Two of these drive the carriage of a slotted air cylinder, one for each direction; we build 10,000 cylinders a year. Distances run along the bore from the carriage's centre.

The bore is 25 mm. The piston pushes on the end of a ring of 16.6 mm bore at 26, and a 3 mm pin, tight in that ring, crosses at 20.5, 2 mm below the axis. It must not take thrust. A plastic wear ring fills the space from 26.3 to 60. A key at the bottom of its bore, 3 mm wide and from 26.3 to 28.7, keeps it from turning on the piston.

A sealing belt lies in the top of the bore beyond 60. Toward the centre it dips 10 mm, down an 18° slope between two bends of 40 mm radius, and passes over the piston, which must not rub it.

It carries a U-cup for a groove 4 wide and 18.6 at the bottom, and a cushion seal 12.6 outside and 2.9 wide. An 8 mm boss, 19 mm long, enters from the head, whose face stands at 72 at full stroke. Thrust reaches 392 N at 0.8 MPa.

The ramp under the belt is a curved, crowned surface that would be slow to mill, so at 20,000 a year I die-cast the piston in A380 along its axis, with the ramp and both hollows. Only the head is turned, the nose's hollow bored out parallel to 9.6 mm and the pin hole drilled.

The 16.3 mm shank has 0.3 mm of play in the ring, and the pin hole is 3.2 mm. The piston therefore centres itself in the bore and pushes with its 18.4 mm shoulder. The belt's way cuts off the upper part of that shoulder; the rest, about 26 mm², carries 392 N at a mean of 15 MPa. The thrust acts on the axis, only 2.2 mm below the cut, so the pressure climbs to about 65 MPa at the shoulder's two upper ends; A380 yields at about 160 MPa.

The ramp stays 0.3 mm below the belt, so the wear ring does the lifting. A 24.2 mm flange from 60 to 63 backs the U-cup. The nose ends at 71.5, half a millimetre short of the head, and its 9.6 mm bore clears the boss, with the cushion seal's groove just inside the mouth.

CAD program (CadQuery, mm):

```python
"""Piston."""

import math
import cadquery as cq

BORE, STROKE = 25, 200
BORE_R = BORE / 2
TUBE_L = STROKE + 160
TUBE_END = TUBE_L / 2
BELT_DIP, BELT_BEND_R, BELT_SLOPE, BELT_LEAVES_Y = 10, 40, 18, 60
SPIGOT_L = 8
RING_END = 26
PIN_Y = 20.5
PIN_DROP = 2
PIN_CLEAR = 3.2  # the piston floats on its pin, so that it centres in the bore and thrusts with its shoulder
SHANK_Y, SHANK_D, BODY_D, PISTON_DRAFT, FLANGE_ROOT_R = 15, 16.3, 18.4, 1, 0.6
FLANGE_D, FLANGE_LEAD, SEAL_Y, SEAL_GROOVE_W, SEAL_GROOVE_D, NOSE_D = 24.2, 0.5, 63, 4, 18.6, 23
NOSE_Y = TUBE_END - SPIGOT_L - STROKE / 2 - 0.5
NOSE_BORE, NOSE_BORE_Y, CUSHION_Y, CUSHION_GROOVE_W, CUSHION_GROOVE_D = 9.6, 42, 66.6, 3.15, 12.6
SHANK_CORE_D, SHANK_CORE_DROP, SHANK_CORE_Y = 7, 2.9, 39
NOTCH_W, NOTCH_L = 3, 3
RAMP_CROWN_R, RAMP_CROWN_H = BORE_R - 1, 1.1  # rounder than the belt's underside, so that the ramp leaves the belt's lips more room than its middle
PISTON_RELIEF = 0.3  # the piston's ramp stays this far under the belt


def belt_line():
    """The crown of the belt's underside, in (y, z from the bore axis) from y = 0 to where the belt reaches its seat."""
    sin, cos = math.sin(math.radians(BELT_SLOPE)), math.cos(math.radians(BELT_SLOPE))
    straight = (BELT_DIP - 2 * BELT_BEND_R * (1 - cos)) / sin
    low_y, low_z = BELT_LEAVES_Y - 2 * BELT_BEND_R * sin - straight * cos, BORE_R - BELT_DIP
    leaves_low = (low_y + BELT_BEND_R * sin, low_z + BELT_BEND_R * (1 - cos))
    meets_high = (BELT_LEAVES_Y - BELT_BEND_R * sin, BORE_R - BELT_BEND_R * (1 - cos))
    return (
        cq.Workplane("YZ")
        .moveTo(0, low_z)
        .lineTo(low_y, low_z)
        .tangentArcPoint(leaves_low, relative=False)
        .lineTo(*meets_high)
        .tangentArcPoint((BELT_LEAVES_Y, BORE_R), relative=False)
        .wire()
    )


def piston_r(y, d=BODY_D):
    """The radius of the piston's drafted body, which is d across at the end of the carriage's ring."""
    return d / 2 + (y - RING_END) * math.tan(math.radians(PISTON_DRAFT))


def over_ramp(half_width):
    """The room above the crowned belt ramp."""
    crown_x = math.sqrt(RAMP_CROWN_R**2 - (RAMP_CROWN_R - RAMP_CROWN_H) ** 2)
    shoulder = BORE_R - RAMP_CROWN_H
    return (
        cq.Workplane("XZ", origin=(0, 0, -BELT_DIP - PISTON_RELIEF))
        .moveTo(-half_width, shoulder)
        .lineTo(-crown_x, shoulder)
        .threePointArc((0, BORE_R), (crown_x, shoulder))
        .lineTo(half_width, shoulder)
        .lineTo(half_width, 2 * BORE_R)
        .lineTo(-half_width, 2 * BORE_R)
        .close()
        .sweep(belt_line())
    )


seal_end, cushion_end, bore = SEAL_Y + SEAL_GROOVE_W, CUSHION_Y + CUSHION_GROOVE_W, NOSE_BORE / 2

# shank, body, flange and nose, with the nose bore and its cushion groove
piston = (
    cq.Workplane("XY")
    .polyline([
        (0, SHANK_Y), (piston_r(SHANK_Y, SHANK_D) - 0.6, SHANK_Y), (piston_r(SHANK_Y + 1, SHANK_D), SHANK_Y + 1),
        (SHANK_D / 2, RING_END), (BODY_D / 2, RING_END), (piston_r(BELT_LEAVES_Y), BELT_LEAVES_Y),
        (FLANGE_D / 2 - FLANGE_LEAD, BELT_LEAVES_Y), (FLANGE_D / 2, BELT_LEAVES_Y + FLANGE_LEAD), (FLANGE_D / 2, SEAL_Y),
        (SEAL_GROOVE_D / 2, SEAL_Y), (SEAL_GROOVE_D / 2, seal_end),
        (NOSE_D / 2, seal_end), (NOSE_D / 2, NOSE_Y - 1), (NOSE_D / 2 - 1, NOSE_Y),
        (bore + 0.5, NOSE_Y), (bore, NOSE_Y - 0.5),
        (bore, cushion_end), (CUSHION_GROOVE_D / 2, cushion_end), (CUSHION_GROOVE_D / 2, CUSHION_Y), (bore, CUSHION_Y),
        (bore, NOSE_BORE_Y), (0, NOSE_BORE_Y),
    ])
    .close()
    .revolve(360, (0, 0, 0), (0, 1, 0))
)

# flange root
piston = (
    piston.edges("%CIRCLE")
    .filter(lambda e: abs(e.Center().y - BELT_LEAVES_Y) < 0.01 and e.radius() < FLANGE_D / 2 - 1)
    .fillet(FLANGE_ROOT_R)
)

# belt ramp
piston = piston.cut(over_ramp(BORE_R))

# notch
piston = piston.cut(
    cq.Workplane("XY")
    .box(NOTCH_W + 0.4, NOTCH_L, 3, centered=(True, False, False))
    .translate((0, RING_END, -SHANK_D / 2 - 0.05 - 3))
)

# shank core
piston = piston.cut(
    cq.Workplane("ZX", origin=(0, SHANK_Y, -SHANK_CORE_DROP))
    .circle(SHANK_CORE_D / 2)
    .extrude(SHANK_CORE_Y - SHANK_Y, taper=2)
)

# pin hole
piston = piston.cut(
    cq.Workplane("YZ", origin=(0, PIN_Y, -PIN_DROP))
    .circle(PIN_CLEAR / 2)
    .extrude(SHANK_D, both=True)
)

result = piston
```
